The regulator of each pump steers oil at 343 bar with a sliding spool. I need the sleeve it runs in, 2,400 a year.

Depths are from the front joint face of the cast-iron regulator body. The body has an 18 mm bore with its floor at 46 mm. An 11 mm hole in the floor lets the spool through to the linkage, in a room open to the pump case. The line to the servo opens into this bore at 15 mm, and the 343 bar supply at 38 mm. Return oil leaves at the front, into the pump case. There the solenoid housing has a wide recess 1.5 mm deep, with a 13 mm pocket in its floor on the spool's axis.

The spool is 7.97 mm in diameter. Its 5.5 mm neck reaches from 6.3 to 36.25 mm at rest, when the servo must be open to return by 0.2 mm. Moving inward, the spool must close return and then, within 0.05 mm more, open the supply. A return spring, 11 mm outside and 9 mm inside, pushes on the sleeve's front end with about 16 N.

What matters most is the distance between two edges. The return holes end at 6.5 mm and the supply holes begin at 36.5 mm, 30.00 mm apart. Against the spool's 29.95 mm neck this gives the 0.05 mm dead band.

Each port is a pair of 3 mm holes opposite each other, so the oil does not push the spool sideways. Grooves 4 mm wide and 1.5 mm deep join the servo and supply holes to the body's drillings at any angle of the sleeve. The front is reduced to 15 mm, and return oil leaves along it.

The sleeve is 47.3 mm long and stands 1.3 mm out of the body. The spring holds it on the bore's floor, and the housing, 0.2 mm away, keeps it from coming out.

With a plain rear end, the spring couldn't hold it there. Supply oil leaks back along the outside and would press on the rear face, on the ring between the 11 mm hole and the 18 mm bore: 16 N / 159 mm² = 0.1 MPa, so 1 bar on average would lift the sleeve. It could then move forward by up to 0.2 mm, which is all of the return's opening at rest. So a 1.5 mm chamfer on the rear outer edge gathers this oil, and a slot right across the rear face, 2 mm wide and 1 mm deep, lets it out through the 11 mm hole. With oil of 0.03 Pa·s, the 0.01 mm gap round the sleeve leaks about 1.2 cm³/s. The slot's two ends, 4 mm² together, pass that at 0.3 m/s, so hardly any pressure builds up.

Supply pressure squeezes the 3.5 mm wall under the groove: 2 × 34.3 × 7.49² / (7.49² − 4²) = 96 MPa. That closes the 8 mm bore by 0.004 mm, out of 0.03 mm of play.

It is turned from 20MnCr5, case-hardened so that the edges stay sharp, and ground.

CAD program (build123d, mm):

```python
"""Sleeve, with its axis on Z and its front end down. The body's front joint face is at z = 88, so a depth in the brief is z - 88; the names in _Y are such heights."""

from math import radians, tan
from build123d import *

Y = Vector(0, 1, 0)
UP = (Align.CENTER, Align.CENTER, Align.MIN)
PLAY = 0.04
LEAD_SLOPE = tan(radians(30))
SPOOL_D = 8
SLEEVE_D, SLEEVE_Y, SLEEVE_PORT = 18, (86.7, 134), 3
TANK_Y = 93
CONTROL_Y = 103
SUPPLY_Y = 126


class Bore:
    """A round hole from its mouth. kind: drill, flat (square floor), fit (H7), tap, lead (a cone), oil (gun-drilled) or deep (gun-drilled, H7)."""
    def __init__(self, at, along, d, depth, kind="drill", pitch=0):
        self.at, self.along, self.d, self.depth, self.kind, self.pitch = at, along, d, depth, kind, pitch


def hole(at, along, d, depth, kind="drill"):
    return [Bore(Vector(at), along, d, depth, kind)]


def every(groups):
    return [item for group in groups for item in group]


def drill(bores):
    add([Solid.make_cone(b.d / 2 + b.depth * LEAD_SLOPE, b.d / 2 - LEAD_SLOPE, b.depth + 1, Plane(b.at, z_dir=b.along)) if b.kind == "lead"
         else Solid.make_cylinder(b.d / 2, b.depth + 3, Plane(b.at - 3 * b.along, z_dir=b.along)) for b in bores], mode=Mode.SUBTRACT)


def outline(points):
    """A face through points; a third number is the radius of the arc to that point, clockwise if positive."""
    with BuildSketch(mode=Mode.PRIVATE) as sketch:
        with BuildLine():
            for a, b in zip(points, [*points[1:], points[0]]):
                RadiusArc(a[:2], b[:2], b[2]) if len(b) == 3 else Line(a[:2], b)
        make_face()
    face = sketch.face()
    return face if face.normal_at().Z > 0 else -face


def turned(points):
    revolve(Plane.XZ * outline(points), Axis.Z)


def tube(bore, outside, length):
    with BuildPart() as part:
        Cylinder(outside / 2, length, align=UP)
        Hole(bore / 2)
    return part.part


def groove(r, start, end):
    with Locations((0, 0, start)):
        add(tube(2 * r, 2 * r + 20, end - start), mode=Mode.SUBTRACT)


SLEEVE_R = (SLEEVE_D - PLAY / 2) / 2
REAR_CHAMFER, DRAIN_SLOT = 1.5, (2, 1)  # let out the oil that leaks to the rear face, or it lifts the sleeve off its floor; the slot's width, depth
SLEEVE = [(SLEEVE_R - 1.5, SLEEVE_Y[0]), (SLEEVE_R - 1.5, TANK_Y + 2), (SLEEVE_R, TANK_Y + 2.5),
          (SLEEVE_R, SLEEVE_Y[1] - REAR_CHAMFER), (SLEEVE_R - REAR_CHAMFER, SLEEVE_Y[1])]
SLEEVE_GROOVES = [(SLEEVE_R - 1.5, y - 2, y + 2) for y in (CONTROL_Y, SUPPLY_Y)]
SLEEVE_HOLES = every(hole((0, SLEEVE_R, y), -Y, SLEEVE_PORT, SLEEVE_D, "fit") for y in (TANK_Y, CONTROL_Y, SUPPLY_Y))

with BuildPart() as sleeve:
    turned([(SPOOL_D / 2, SLEEVE_Y[0]), *SLEEVE, (SPOOL_D / 2, SLEEVE_Y[1])])
    for sizes in SLEEVE_GROOVES:
        groove(*sizes)
    drill(SLEEVE_HOLES)
    with Locations((0, 0, SLEEVE_Y[1] - DRAIN_SLOT[1])):
        Box(SLEEVE_D, *DRAIN_SLOT, align=UP, mode=Mode.SUBTRACT)

result = sleeve.part
```
